- Houses the worm drive that turns a robot's arm turret; hangs under the hull's deck.
- Datum: turret axis; z = 0 at the worm's height. Deck underside at z 39, hull floor at z −70.
- Deck: six M8 screws on a 120 mm circle, the first at 30° from x.
- Collar, 82 mm, enters 12 mm from above; its bearing is centred at z 38.5.
- Lower bearing: 52 × 15 mm, centred at z −20.5.
- Wheel: 76 × 20 mm, hub 21 mm long, centred at z 0.
- Worm along x at y 48: 33 mm over its thread; needle bearings 23 × 12 mm and 30 mm thrust washers at both ends. An M36 × 1.5 plug closes the +x end.
- Motor plate at x −37: M4 at y 36 and 60, z ±21.5; 5 mm pins at y 48, z ±21.5.
- Tipping moment 175 N m, worm thrust 2 kN.
- 60 a year.

The tipping moment becomes 175 / 0.059 = 3 kN at each bearing, and the worm must stay 48 mm from the wheel under 2 kN. One block milled from 6061-T6 holds the upper bearing's collar, the lower bearing and the worm in line.

From above come the 82 mm collar seat and the 78 mm wheel room, which has 1 mm of clearance round the wheel. The lower bearing enters from below, against a 2.5 mm web with a 44 mm hole.

The worm's bore is 34 mm, so the 33 mm worm passes in from the plug's end. It steps down to a 23 mm needle seat at the motor's end, and the shoulder there takes the thrust one way; the plug takes it the other way.

The side walls are 5 mm thick beside the wheel. A top flange, 11 mm thick and 68 mm in radius, spreads out to the deck screws, five of which would otherwise miss the body. Two dowel holes line the motor up with the worm.

CAD program (CadQuery, mm):

```python
"""Slew case."""

from math import acos, atan2, cos, degrees, dist, pi, radians, sin
import cadquery as cq

BOTH = (-1, 1)
PITCH = {2.5: 0.45, 3: 0.5, 4: 0.7, 5: 0.8, 6: 1, 8: 1.25}
LEAD_IN = 0.5
BEARINGS = {"6205": (25, 52, 15)}

MODULE, TEETH, WORM_D = 3, 23, 27  # the turret's 70 N m puts 2 kN on two teeth, and along the worm
ARM_CENTRES = (WORM_D + MODULE * TEETH) / 2
WHEEL_ROOM = 78
WHEEL_HUB = 10.5
NEEDLE = (17, 23, 12)
WORM_BORE = 34
WORM_END = 37
PLUG_THREAD = 36
PLUG_PITCH = 1.5
PLUG_PILOT = 28
PLUG_END = 39
THRUST_SEAT = WORM_END - NEEDLE[2]
DECK_UNDER = 157
SLEW_Z = 118
FOOT_CIRCLE, COLLAR_D, SLEW_FOOT = 120, 82, -28
# (z, y) on the slew plate's face
SLEW_PLATE_SCREWS = [(21.5 * j, ARM_CENTRES + 12 * i) for i in BOTH for j in BOTH]
SLEW_PLATE_PINS = [(21.5 * s, ARM_CENTRES) for s in BOTH]
PIN_D = 5


def polar(r, angle, centre=(0, 0)):
    return centre[0] + r * cos(radians(angle)), centre[1] + r * sin(radians(angle))


def circle_of(d, count, start=0, centre=(0, 0)):
    return [polar(d / 2, start + 360 * k / count, centre) for k in range(count)]


def tangents(circles):
    """The outward normal of the straight that leads from each circle (x, y, r) to the next."""
    return [
        degrees(atan2(b[1] - a[1], b[0] - a[0]) - acos((a[2] - b[2]) / dist(a[:2], b[:2])))
        for a, b in zip(circles, circles[1:] + circles[:1])
    ]


def wrap(plane, *circles):
    """A closed wire of straights and arcs round circles (x, y, r), anticlockwise."""
    normals = tangents(circles)
    for k, (x, y, r) in enumerate(circles):
        come, turn = normals[k - 1], (normals[k] - normals[k - 1]) % 360
        start, middle, end = (polar(r, come + turn * f, (x, y)) for f in (0, 0.5, 1))
        plane = plane.lineTo(*start) if k else plane.moveTo(*start)
        plane = plane.threePointArc(middle, end)
    return plane.close()


def drills(plane, points, *steps):
    """Stepped drills (diameter, down to depth) with a cone at the end, sunk into a plane at points."""
    profile, depth = [(0, 0)], 0
    for d, to in steps:
        profile, depth = profile + [(d / 2, -depth), (d / 2, -to)], to
    profile.append((0, -depth - 0.3 * steps[-1][0]))
    tool = cq.Workplane("XZ").polyline(profile).close().revolve(360, (0, 0), (0, 1)).val()
    return plane.pushPoints(points).eachpoint(lambda place: tool.moved(place), True)


def tapped(plane, points, m, depth):
    """Blind threads, drilled two pitches deeper."""
    return drills(plane, points, (m, depth), (round(m - PITCH[m] + 0.01, 1), depth + 2 * PITCH[m]))


def dowelled(plane, points, d, depth):
    """Blind reamed holes, drilled a little deeper."""
    return drills(plane, points, (d, depth), (round(d - 0.2, 1), depth + 1))


FOOT_SCREWS = circle_of(FOOT_CIRCLE, 6, 30)

top = DECK_UNDER - SLEW_Z

# corners (x, y, fillet radius)
corners = [(-44, -44, 43), (44, -44, 43), (44, 70, 3), (-WORM_END, 70, 1), (-WORM_END, 28, 8), (-44, 14, 12)]
case = (
    cq.Workplane("XY", origin=(0, 0, SLEW_FOOT))
    .polyline([(x, y) for x, y, r in corners])
    .close()
    .extrude(top - SLEW_FOOT)
)
for x, y, r in corners:
    case = case.edges(cq.selectors.NearestToPointSelector((x, y, (top + SLEW_FOOT) / 2))).fillet(r)

flange = wrap(
    cq.Workplane("XY", origin=(0, 0, top - 11)), (0, 0, 68), (41, 67, 3), (1 - WORM_END, 69, 1)
).extrude(11)
case = case.union(flange)

# The collar's bore, the wheel's room and the bearing's seat
seat_d, seat_depth = BEARINGS["6205"][1:]
bore = (
    cq.Workplane("XZ")
    .polyline([
        (0, top),
        (COLLAR_D / 2 + LEAD_IN, top),
        (COLLAR_D / 2, top - LEAD_IN),
        (COLLAR_D / 2, top - 12),
        (WHEEL_ROOM / 2, top - 12),
        (WHEEL_ROOM / 2, -WHEEL_HUB),
        (22, -WHEEL_HUB),
        (22, SLEW_FOOT + seat_depth),
        (seat_d / 2, SLEW_FOOT + seat_depth),
        (seat_d / 2, SLEW_FOOT + LEAD_IN),
        (seat_d / 2 + LEAD_IN, SLEW_FOOT),
        (0, SLEW_FOOT),
    ])
    .close()
    .revolve(360, (0, 0), (0, 1))
)
case = case.cut(bore)

# The worm's room and its needle bearing's seat, with the plug's M36 x 1.5
for d, end in [
    (PLUG_THREAD + 1, PLUG_END - 2),
    (PLUG_THREAD, PLUG_PILOT + 1),
    (PLUG_THREAD - PLUG_PITCH, PLUG_PILOT - 2),
    (WORM_BORE, -THRUST_SEAT),
    (NEEDLE[1], -WORM_END - 3),
]:
    case = case.cut(cq.Workplane("YZ", origin=(end, ARM_CENTRES, 0)).circle(d / 2).extrude(50 - end))

deck_face = cq.Workplane("XY", origin=(0, 0, top))
plate_face = cq.Workplane("ZY", origin=(-WORM_END, 0, 0))
case = case.cut(drills(deck_face, FOOT_SCREWS, (8, 14), (6.8, 17)))
case = case.cut(tapped(plate_face, SLEW_PLATE_SCREWS, 4, 8))
case = case.cut(dowelled(plate_face, SLEW_PLATE_PINS, PIN_D - 0.02, 9))

result = case
```
